This is the moving table of a linear stage; 400 are needed a year, for dry indoor use. Measure heights from the base's underside and widths from its middle. It wraps two outward 90 degree vees with apexes at ±18, height 17, on four bonded PTFE strips, 3.6 by 0.8. The base's top is at 18.9, with a trough ±13 wide there and ±9.5 at its floor, height 13.2. A 9.525 screw runs through at height 22.6. Its nut is an upright plug, 19.02 across, from 15.7 to 31, which must be pressed from the left at 25.4. Payloads use four #6-32 threads, 19.05 across by 41.3 along. Stops meet the end faces at -15.5, heights 24.3 and 26.9, and switches at -21.5, heights 19.5 and 24.1. Users must close guide wear from outside. Loads: 624 N down, 3.6 N m sideways, 535 N along. Room: 55 long, 48 wide, heights 12 to 35.

The vees and any adjusting slots run the full length, so I extrude the section in 6061-T6 and cut only ends, top, strip seats and holes. It is 50.8 long, which leaves 3 mm of metal between the payload threads and the end faces, and 44.5 wide, so that its end faces reach the switches.

The vees are cut 0.93 mm off the ways: 0.8 of strip, 0.1 of glue and 0.03 for the way's hard coat and play.

For wear, the left jaw is solid and the right one flexes. Two slots 1.6 wide, one from below and one from above, leave a web 2 mm thick between them. Two countersunk M4 screws at height 24 pass through jaw and web into the body. They pull near the web's foot, so the jaw swings in toward its way.

The nut's seat is bored 19.05 from the top, which is at 31, flush with the plug. A #10-32 thread from the left takes the set screw that presses it.

CAD program (CadQuery, mm):

```python
"""Carriage."""

import math
import cadquery as cq


class Thread:
    def __init__(self, d, pitch, drill=None, clear=None, head=None, key=None):
        self.d, self.pitch, self.drill = d, pitch, drill
        self.clear, self.head, self.key = clear, head, key


NO_6 = Thread(3.505, 0.794, 2.7, 4.0, 5.74, 2.78)  # #6-32 UNC
NO_10 = Thread(4.826, 0.794, 4.0, 5.2, 7.92, 3.97)  # #10-32 UNF
M4 = Thread(4, 0.7, 3.3, 4.5, 7.5, 3.9)  # DIN 965 with a T20 socket, for a 90 degree countersink
DRILL_POINT = 0.3  # height of a 118 degree point, in diameters
TAP_RUNOUT = 2  # drilled beyond a blind thread
LEAD_IN = 0.3  # chamfer at the mouth of the nut's seat
AXIS_Z = 22.6
WAY_X, WAY_Z = 18, 17  # where the two 45 degree flanks of a way meet
CARRIAGE_L, CARRIAGE_W = 50.8, 44.5
CARRIAGE_LOW_Z, CARRIAGE_TOP_Z = 13.9, 31
PAD_T = 0.8
PAD_BOND = 0.1  # the pads cure clamped on a gauge way that centres the nut's seat, and this glue line takes up the scatter of tape and seat
WAY_PLAY = 0.03  # on each flank: the base's hard coat fills 0.025, and the fit screws can close 0.04 more
VEE_DEEP = PAD_BOND + PAD_T + WAY_PLAY
VEE_X = WAY_X + VEE_DEEP * math.sqrt(2)
LIP_X = 16.5
ROOF_X, ROOF_Z = 12.2, 20.6  # over each way
KEEL_X, KEEL_Z = 9.2, 15.7  # in the trough
SLOT_W, WEB_T = 1.6, 2
INNER_SLOT_Z, OUTER_SLOT_Z = 28.4, 23.5
JAW_X = ROOF_X + 2 * SLOT_W + WEB_T
SCREW_BORE_D = 12.3
PATTERN_ACROSS, PATTERN_ALONG, PATTERN_DEEP = 19.05, 41.3, 7.5  # payload holes
FIT_Y = 15.9
FIT_Z = 24
FIT_SINK_D = 8.6
MESH_Z = 25.4
NUT_SEAT_D = 19.05


def rounded(corners):
    """A sketch from (x, y) or (x, y, radius) corners."""
    points = [c[:2] for c in corners]
    sketch = cq.Sketch().polygon(points + points[:1])
    for x, y, radius in (c for c in corners if len(c) == 3):
        sketch = sketch.reset().vertices(cq.selectors.NearestToPointSelector((x, y, 0))).fillet(radius)
    return sketch.reset()


def mirrored(corners):
    return [(-x, *rest) for x, *rest in reversed(corners)]


def blind_hole(d, deep, drill, drilled):
    """A tapped or reamed hole down from z = 0, and the drilled hole beyond it."""
    profile = [(0, 0), (d / 2, 0), (d / 2, -deep), (drill / 2, -deep), (drill / 2, -drilled), (0, -drilled - DRILL_POINT * drill)]
    return cq.Workplane("XZ").polyline(profile).close().revolve(360, (0, 0), (0, 1))


def tapped_hole(thread, deep):
    return blind_hole(thread.d, deep, thread.drill, deep + TAP_RUNOUT)


def pair(x, z):
    return (-x, z), (x, z)


def carriage_section(stock=0.0):
    """Fixed jaw on the left; on the right two slots leave a web on which the other jaw flexes."""
    vee_x, half_w, top, slot_r = VEE_X - stock * math.sqrt(2), CARRIAGE_W / 2, CARRIAGE_TOP_Z + stock, SLOT_W / 2 - 0.05
    jaw = [(vee_x - (ROOF_Z - WAY_Z), ROOF_Z), (vee_x, WAY_Z), (LIP_X, WAY_Z - (vee_x - LIP_X)), (LIP_X, CARRIAGE_LOW_Z), (half_w, CARRIAGE_LOW_Z, 1.2), (half_w, top, 0.6)]
    inner_slot = [(ROOF_X, ROOF_Z, 1), (ROOF_X, INNER_SLOT_Z, slot_r), (ROOF_X + SLOT_W, INNER_SLOT_Z, slot_r), (ROOF_X + SLOT_W, ROOF_Z, 1)]
    outer_slot = [(JAW_X, top, 0.4), (JAW_X, OUTER_SLOT_Z, slot_r), (JAW_X - SLOT_W, OUTER_SLOT_Z, slot_r), (JAW_X - SLOT_W, top, 0.4)]
    return [(KEEL_X, KEEL_Z, 1), *inner_slot, *jaw, *outer_slot, *mirrored(jaw), (-ROOF_X, ROOF_Z, 1), (-KEEL_X, KEEL_Z, 1)]


payload_hole = tapped_hole(NO_6, PATTERN_DEEP)
top_plane = cq.Workplane("XY", origin=(0, 0, CARRIAGE_TOP_Z))
payload_holes = top_plane.rarray(PATTERN_ACROSS, PATTERN_ALONG, 2, 2).eachpoint(lambda loc: payload_hole.val().moved(loc))

carriage = (
    cq.Workplane("XZ")
    .placeSketch(rounded(carriage_section()).push([(0, AXIS_Z)]).circle(SCREW_BORE_D / 2, mode="s").reset())
    .extrude(CARRIAGE_L / 2, both=True)
    .copyWorkplane(top_plane)
    .pushPoints([(0, 0)])
    .cskHole(NUT_SEAT_D, NUT_SEAT_D + 2 * LEAD_IN, 90)
    .cut(payload_holes)
)

# clear through jaw and web, tapped in the body
carriage = (
    carriage.copyWorkplane(cq.Workplane("YZ", origin=(CARRIAGE_W / 2, 0, 0)))
    .pushPoints(pair(FIT_Y, FIT_Z))
    .cskHole(M4.clear, FIT_SINK_D, 90, CARRIAGE_W / 2 - ROOF_X - SLOT_W / 2)
    .copyWorkplane(cq.Workplane("YZ", origin=(CARRIAGE_W / 2, 0, 0)))
    .pushPoints(pair(FIT_Y, FIT_Z))
    .hole(M4.d, CARRIAGE_W / 2 - 1.5)
)

mesh_hole = cq.Workplane("YZ", origin=(-CARRIAGE_W / 2, 0, MESH_Z)).circle(NO_10.d / 2).extrude(CARRIAGE_W / 2)
carriage = carriage.cut(mesh_hole)

result = carriage
```
